- Connects a cooling hose to the water jacket of a vacuum pump; one serves as inlet, one as outlet.
- Datum: outer face of the jacket's iron cover.
- Cover: 12 mm thick, with an M16 x 1.5 hole right through. A spot face round it is 21 mm in diameter and 1.2 mm deep.
- Seal: a copper washer, 16.2 x 20 x 1.5 mm, lies in the spot face.
- Behind the cover there is open water for more than 20 mm.
- Hose: 14 mm bore, held by a clip.
- The second connection is 90 mm away, and a spanner must fit between.
- Water: up to 600 L/h at 3 bar at most, 5 to 40 °C.
- 800 pieces a year.

Fresh water and a thread in iron favour brass, and free-cutting hexagon bar gives the spanner flats without milling. The nipple is turned in C360.

The hexagon is 22 mm across flats and 9 mm high. It covers the whole 20 mm washer. The washer stands 0.3 mm out of its spot face, so the hexagon presses on copper and never on the cover.

The threaded end is 14 mm long with a relief under the hexagon. About 9 mm of thread engages, and the tip stands less than 2 mm into the water.

The tail is 14 mm in diameter and 23 mm long, with a tapered tip to start the hose. It is plain, so the clip must hold the hose; 3 bar pushes it off with only 0.3 x 154 = 46 N.

A 10 mm bore leaves a 2 mm wall and passes 600 L/h at 2.1 m/s.

The model, in CadQuery:

```python
"""Water nipple. The hexagon presses on the washer at z = 0, which lies 0.3 outside the cover's outer face. The hose end points up."""

from math import cos, radians, tan
import cadquery as cq

LEAD_L = 1  # the tip of the tail tapers at 30 degrees, over 1.5 times this length
LEAD = LEAD_L * tan(radians(30))
NIPPLE_D, NIPPLE_L, NIPPLE_AF, NIPPLE_HEX, NIPPLE_BORE = 14, 32, 22, 9, 10
NIPPLE_REACH = 14
PORT_THREAD = 16
PORT_PITCH = 1.5


def turned(section):
    """Revolves a half section, given as radius and length, that is filled in to the axis."""
    closed = [(0, section[0][1]), *section, (0, section[-1][1])]
    return cq.Workplane("XZ").polyline(closed).close().revolve(360, (0, 0), (0, 1))


def relief(d, pitch, shoulder=0):
    """Section of the groove in which a thread ends under its shoulder."""
    depth = 0.75 * pitch
    return [(d / 2, shoulder - 2 * pitch - depth / 2), (d / 2 - depth, shoulder - 2 * pitch), (d / 2 - depth, shoulder)]


def stud(d, pitch, length, shoulder=0):
    """Half section of a threaded end, from its chamfered tip up to its shoulder."""
    tip, depth = shoulder - length, 0.75 * pitch
    return [(d / 2 - depth, tip), (d / 2, tip + depth), *relief(d, pitch, shoulder)]


def hose_tail():
    return [(NIPPLE_D / 2, NIPPLE_HEX), (NIPPLE_D / 2, NIPPLE_L - 1.5 * LEAD_L), (NIPPLE_D / 2 - 1.5 * LEAD, NIPPLE_L)]


result = (
    cq.Workplane("XY")
    .polygon(6, NIPPLE_AF / cos(radians(30)))
    .extrude(NIPPLE_HEX)
    .union(turned(hose_tail()))
    .union(turned(stud(PORT_THREAD, PORT_PITCH, NIPPLE_REACH)))
    .faces(">Z")
    .workplane(origin=(0, 0, NIPPLE_L))
    .hole(NIPPLE_BORE)
)
```
